Design the holder for a small doublet in the 40x and 100x objectives of a microscope, 40,000 a year.

The holder stands on the flat floor of a 10 mm bore; that floor is the datum. The floor's own opening is at most 5.02 mm. The doublet is 6 mm in diameter with a 2.5 mm rim and a clear aperture of 5.2 mm. Its flat face looks toward the floor and belongs 0.4 mm above it. Its curved back bulges 0.7 mm beyond the rim. The next ring, of 7.2 mm bore, has to rest 3.4 mm above the floor and presses with about 50 N.

At assembly the doublet is shifted sideways by up to 0.1 mm, with pins through four 1.2 mm holes in the bore's wall, about 2 mm above the floor. Stray reflections must be avoided.

The lens must sit at an exact height but be free to move sideways until the image is clean. A plain turned ring does both. Brass holds small tolerances straight off the lathe, and blackening kills reflections.

The outside is 9.8 mm, 0.2 mm less than the bore, so the ring can shift 0.1 mm each way. Its side is plain, so that the pins push it anywhere round the rim.

The length of 3.4 mm carries the next ring at its height. Inside, a 6.02 mm bore takes the doublet with little play and ends on a ledge 0.4 mm thick, which puts the flat face in place. The next ring doesn't touch the doublet, so a little cement round its rim keeps it on the ledge. The ledge opens to 5.2 mm, the lens's clear aperture.

The bulge stands about 0.2 mm above the ring, within the next one's 7.2 mm bore. Under 50 N the ring sees less than 2 MPa, and friction on its end faces then holds the setting.

The model, in FreeCAD:

```python
"""Middle mount, drawn upside down: the bore's floor is at z = 0, and heights above it run toward -z."""

import FreeCAD as App
import Part
from FreeCAD import Vector

MOUNT_D = 10
MIDDLE_L = 3.4
MIDDLE_LEDGE = 0.4
LENS_PLAY = 0.02

body = Part.makeCylinder((MOUNT_D - 0.2) / 2, MIDDLE_L, Vector(0, 0, -MIDDLE_L))
lens_bore = Part.makeCylinder((6 + LENS_PLAY) / 2, MIDDLE_L - MIDDLE_LEDGE, Vector(0, 0, -MIDDLE_L))
through_bore = Part.makeCylinder(5.2 / 2, MIDDLE_L, Vector(0, 0, -MIDDLE_L))

result = body.cut(lens_bore).cut(through_bore)
Part.show(result)
```
